We need the arm that carries one motor of a 5-inch quadcopter: 6,000 a year, one part for all four corners. Datum: body centre, x sideways, y along the body.

- Its own M3 clamp screw is at (18, 25.4), the motor axis at (81.3, 81.3). The motor takes four M3 screws on a 16 mm circle.
- The root lies between two flat plates, which must clamp it. Braces 5.9 mm tall stand between them; one ends at y 18.45, x 18 to 20.
- The opposite arm mirrors this one across x = 0. Both are held by an M3 screw at (0, 23.5).
- Keep clear of M3 screws at (10, 10) and (15.25, 15.25), and of a 5 mm post at (0, 39).

Thrust is 15 N; rough handling puts 100 N on the motor end, upward or sideways. A broken arm must come out with its clamp screw removed and the centre screw only slackened.

The arm is routed from 6 mm sheet, just over the braces' height, so the plates clamp the arms first. The shank is 10 mm wide: 100 N upward at 84.5 mm gives 141 MPa. That suits carbon-epoxy, for which I size it. The listed phenolic laminate bears the 21 MPa of thrust but not the grab, so arms in it are for fitting only.

Two arms must share the space at the centre line, so the root is a half lap, 3.025 mm deep. Two laps come to 5.95 mm and don't hold the plates apart. A sheet over 6 mm must be cut deeper, to leave the same 2.975 mm: at 3.025 mm deep, two laps in 6.2 mm sheet would come to 6.35 mm and keep the plates off the roots. The root's fork has a 3.2 mm slot parallel to the arm, so it slides off the slackened centre screw and passes the post by 0.5 mm. Behind the outer jaw the root swells, because a sideways grab loads the fork with about 570 N.

Turned over, the same piece fits the opposite side. All cuts come from one face; the other is only chamfered.

The model, in FreeCAD:

```python
"""Arm. The origin is on the clamp screw's axis, at the face without the lap; x runs along the arm to the motor, 41.4 degrees from the body's x."""

import FreeCAD as App
import Part
from FreeCAD import Vector
from math import atan2, cos, degrees, hypot, radians, sin, tan

ARM_T = 6
EDGE = 0.3  # chamfer round the outlines
ROOT_PLAY = 0.05  # a side, at the arms' laps and shoulders, which are pushed home within the play of their screws
M3_CLEAR = 3.2
LEAD_IN_D = M3_CLEAR + 2 * EDGE  # where a screw is entered blind
STANDOFF_D = 5
WHEELBASE = 230
MOTOR_XY = WHEELBASE / 2 * cos(radians(45))
CLAMP_X, CLAMP_Y = 18, 25.4  # the arm's clamp screw, from the body's centre
CENTRE_Y = 23.5
POST_Y = -39  # between the front arms; turned to this arm's corner, it is the post at (0, 39)
QUADRANTS = [(1, 1), (-1, -1), (-1, 1), (1, -1)]


def square(side, y=0):
    """The four holes of a square pattern on the centre line."""
    return [(i * side / 2, y + j * side / 2) for i, j in QUADRANTS]


BRACE_END = 18.5
ARM_L = hypot(MOTOR_XY - CLAMP_X, MOTOR_XY - CLAMP_Y)
ARM_ANGLE = degrees(atan2(MOTOR_XY - CLAMP_Y, MOTOR_XY - CLAMP_X))
SHANK_W, FLARE_X, FLARE_R = 10, 27, 500
MOTOR_CIRCLE, MOTOR_RELIEF = 16, 7.5  # 16 x 16 motor pattern, M3
MOTOR_HOLES = [(ARM_L + x, y) for x, y in square(MOTOR_CIRCLE * cos(radians(45)))]
PAD_SLOT_X, PAD_SLOT_L, PAD_SLOT_W = 10.8, 6.4, 3
PAD = [(-11.6, SHANK_W / 2, 4), (-7.5, 11.6, 4.2), (0, 8.6, 5), (7.3, 11.4, 4.4), (11.6, 6.3, 7)]  # from the motor's centre
POINT_X, POINT_R = 27.6, 1.8
LAP_DEPTH = (ARM_T + ROOT_PLAY) / 2  # two laps are thinner than the sheet, so that the plates clamp the full roots
ROOT_OUTER, ROOT_INNER = 30.5, 13  # the root's edges, from the middle of the body
JAW_Y, JAW_FOOT_X, JAW_TOP_X = 33.5, 11, 7.5  # the root swells behind the fork's outer jaw, which takes 95 MPa from 100 N across the pad
JAW_PASS = 0.5  # between that jaw and the front post, as a front arm slides out
NOSE_X, NOSE_HEEL_X = 3, 7  # V nose of the lap, from the centre line


def on_arm(x, y, r=0):
    """A corner in the body's plan, in the coordinates of the arm at +x, +y."""
    p = App.Rotation(Vector(0, 0, 1), -ARM_ANGLE).multVec(Vector(x - CLAMP_X, y - CLAMP_Y, 0))
    return p.x, p.y, r


def fork_edge(x, side):
    """In the body's plan, y at x on an edge of the fork's slot, which runs along the arm past the centre screw."""
    return CENTRE_Y + (x * sin(radians(ARM_ANGLE)) + side * M3_CLEAR / 2) / cos(radians(ARM_ANGLE))


FORK_RISE = fork_edge(1, 0) - fork_edge(0, 0)
PRONG_X = (fork_edge(0, -1) - ROOT_INNER) / FORK_RISE
NOSE_Y = fork_edge(-NOSE_X, -1)
NOSE_RISE = (ROOT_OUTER - NOSE_Y) / (NOSE_HEEL_X - NOSE_X)
JAW_X = NOSE_X + (fork_edge(-NOSE_X, 1) - NOSE_Y) / (NOSE_RISE + FORK_RISE)
JAW_BACK = -POST_Y - (STANDOFF_D / 2 + JAW_PASS) / cos(radians(ARM_ANGLE))  # the jaw's back runs along the arm, and crosses the centre line here
JAW_BACK_X = NOSE_X + (JAW_BACK - NOSE_X * FORK_RISE - NOSE_Y) / (NOSE_RISE + FORK_RISE)
FORK_X, FORK_Y, _ = on_arm(0, CENTRE_Y)
FORK_R = M3_CLEAR / 2 - 0.1
ARM_OUTLINE = [
    on_arm(20.3, BRACE_END, 0.5), (FLARE_X, -SHANK_W / 2, FLARE_R),
    *[(ARM_L + x, -y, r) for x, y, r in PAD], (ARM_L + POINT_X, 0, POINT_R), *[(ARM_L + x, y, r) for x, y, r in reversed(PAD)],
    (FLARE_X, SHANK_W / 2, FLARE_R), on_arm(14, ROOT_OUTER, 4), on_arm(JAW_FOOT_X, ROOT_OUTER, 3), on_arm(JAW_TOP_X, JAW_Y, 3),
    on_arm((JAW_Y - JAW_BACK) / FORK_RISE, JAW_Y, 3), on_arm(-JAW_BACK_X, JAW_BACK - JAW_BACK_X * FORK_RISE, 1),
    on_arm(-JAW_X, fork_edge(-JAW_X, 1), 0.8),  # forked root
    (FORK_X + M3_CLEAR / 2, FORK_Y + M3_CLEAR / 2, FORK_R), (FORK_X + M3_CLEAR / 2, FORK_Y - M3_CLEAR / 2, FORK_R),
    on_arm(-PRONG_X, ROOT_INNER, 0.8), on_arm(10, ROOT_INNER, 1), on_arm(16.3, BRACE_END, 1.5)]
LAP_SHOULDER = [on_arm(NOSE_X + 2 * ROOT_PLAY + x, NOSE_Y + y) for x, y in ((8, -8 * FORK_RISE), (0, 0), (6, 6 * NOSE_RISE))]
LAP = LAP_SHOULDER + [on_arm(-12, NOSE_Y + 6 * NOSE_RISE), on_arm(-12, NOSE_Y - 8 * FORK_RISE)]


def outline(corners):
    """A face from corners (x, y, radius)."""
    points = [Vector(x, y, 0) for x, y, _ in corners]
    bends = []
    for i, (_, _, radius) in enumerate(corners):
        p = points[i]
        if not radius:
            bends.append([p])
            continue
        back = (points[i - 1] - p).normalize()
        ahead = (points[(i + 1) % len(points)] - p).normalize()
        half = back.getAngle(ahead) / 2
        reach = radius / tan(half)
        middle = p + (back + ahead).normalize() * (radius / sin(half) - radius)
        bends.append([p + back * reach, middle, p + ahead * reach])
    edges = []
    for i, bend in enumerate(bends):
        edges.append(Part.LineSegment(bends[i - 1][-1], bend[0]).toShape())
        if len(bend) == 3:
            edges.append(Part.Arc(*bend).toShape())
    return Part.Face(Part.Wire(edges))


def blank(corners, thickness):
    """A routed plate with its edges broken on both faces."""
    plate = outline(corners).extrude(Vector(0, 0, thickness))
    rims = [e for e in plate.Edges if abs(e.CenterOfMass.z - thickness / 2) > thickness / 4]
    return plate.makeChamfer(EDGE, rims)


def pad_slot():
    r = PAD_SLOT_W / 2
    x1 = ARM_L + PAD_SLOT_X - PAD_SLOT_L / 2
    x2 = ARM_L + PAD_SLOT_X + PAD_SLOT_L / 2
    return Part.Face(Part.Wire([
        Part.LineSegment(Vector(x1 + r, -r, 0), Vector(x2 - r, -r, 0)).toShape(),
        Part.Arc(Vector(x2 - r, -r, 0), Vector(x2, 0, 0), Vector(x2 - r, r, 0)).toShape(),
        Part.LineSegment(Vector(x2 - r, r, 0), Vector(x1 + r, r, 0)).toShape(),
        Part.Arc(Vector(x1 + r, r, 0), Vector(x1, 0, 0), Vector(x1 + r, -r, 0)).toShape()]))


arm = blank(ARM_OUTLINE, ARM_T)
arm = arm.cut(outline(LAP).extrude(Vector(0, 0, LAP_DEPTH)).translated(Vector(0, 0, ARM_T - LAP_DEPTH)))
arm = arm.cut(pad_slot().extrude(Vector(0, 0, ARM_T)))
arm = arm.cut(Part.makeCylinder(M3_CLEAR / 2, ARM_T))
arm = arm.cut(Part.makeCone(LEAD_IN_D / 2, M3_CLEAR / 2, EDGE))
arm = arm.cut(Part.makeCone(M3_CLEAR / 2, LEAD_IN_D / 2, EDGE, Vector(0, 0, ARM_T - EDGE)))
arm = arm.cut(Part.makeCylinder(MOTOR_RELIEF / 2, ARM_T, Vector(ARM_L, 0, 0)))
for x, y in MOTOR_HOLES:
    arm = arm.cut(Part.makeCylinder(M3_CLEAR / 2, ARM_T, Vector(x, y, 0)))

result = arm
Part.show(result)
```
